- Seals the screw cap of a 40 L spray tank against slosh and splashes.
- Datum: the filler's axis.
- Tank rim: flat, 101 mm inside, 112.2 mm outside.
- Cap: flat inside from 84 to 112.8 mm across, where a short wall surrounds the flat.
- The gap between rim and cap is 1.6 mm when the cap is tight by hand.
- The tank is vented, so there is only the liquid's own pressure.
- Opened at every filling; the seal must stay in the cap.
- Water-based spray mix, 0 to 45 °C, sun.
- 30,000 a year.

A flat face on a flat rim needs only a flat ring, so it is cut from sheet on a steel-rule die. A moulded ring would need a dearer tool and seal no better at this pressure.

The sheet is 2.0 mm thick. In the 1.6 mm gap it is squeezed by 0.4 mm, or 20%, which takes up small waves in a plastic rim. A hand can't do that to solid rubber: at 60 Shore A it takes about 1 MPa, which is 1.9 kN on the rim's 1,880 mm², and over 40 N m at the cap with a friction of 0.2. A hand gives about 10 N m. So the sheet is closed-cell EPDM sponge, of a grade that takes about 0.08 MPa at this squeeze: 150 N, and some 3 N m at the same friction.

The outside is 112.8 mm, the same as the wall in the cap, which centres the ring but doesn't hold it: there is no interference, and a die-cut ring may come out some tenths of a millimetre small. Left loose, it could drop out or stay on the rim when the cap comes off. So the sheet has a self-adhesive back, of a kind for polypropylene, which the cap is made of, and the ring is stuck to the cap's flat. The sheet's 2.0 mm include the adhesive. The bore is 100 mm, so the rubber covers the rim's full width, with 0.5 mm to spare inside.

EPDM stands water, sun and water-based mixes. It swells in oil-based concentrates, so these need wiping off.

The model, in build123d:

```python
"""Cap gasket, cut from closed-cell EPDM sponge with a self-adhesive back for polypropylene."""

from build123d import *

FILLER_D = 116
GASKET_T = 1.6
GASKET_SQUEEZE = 0.4


def washer(outside, bore, thickness, lead=0):
    with BuildPart() as ring:
        with BuildSketch():
            Circle(outside / 2)
            Circle(bore / 2, mode=Mode.SUBTRACT)
        extrude(amount=thickness)
        if lead:
            chamfer(ring.edges().filter_by(GeomType.CIRCLE).group_by(SortBy.RADIUS)[-1], lead)
    return ring.part


CAP_GASKET = (FILLER_D - 3.2, FILLER_D - 16)

result = washer(*CAP_GASKET, GASKET_T + GASKET_SQUEEZE)
```
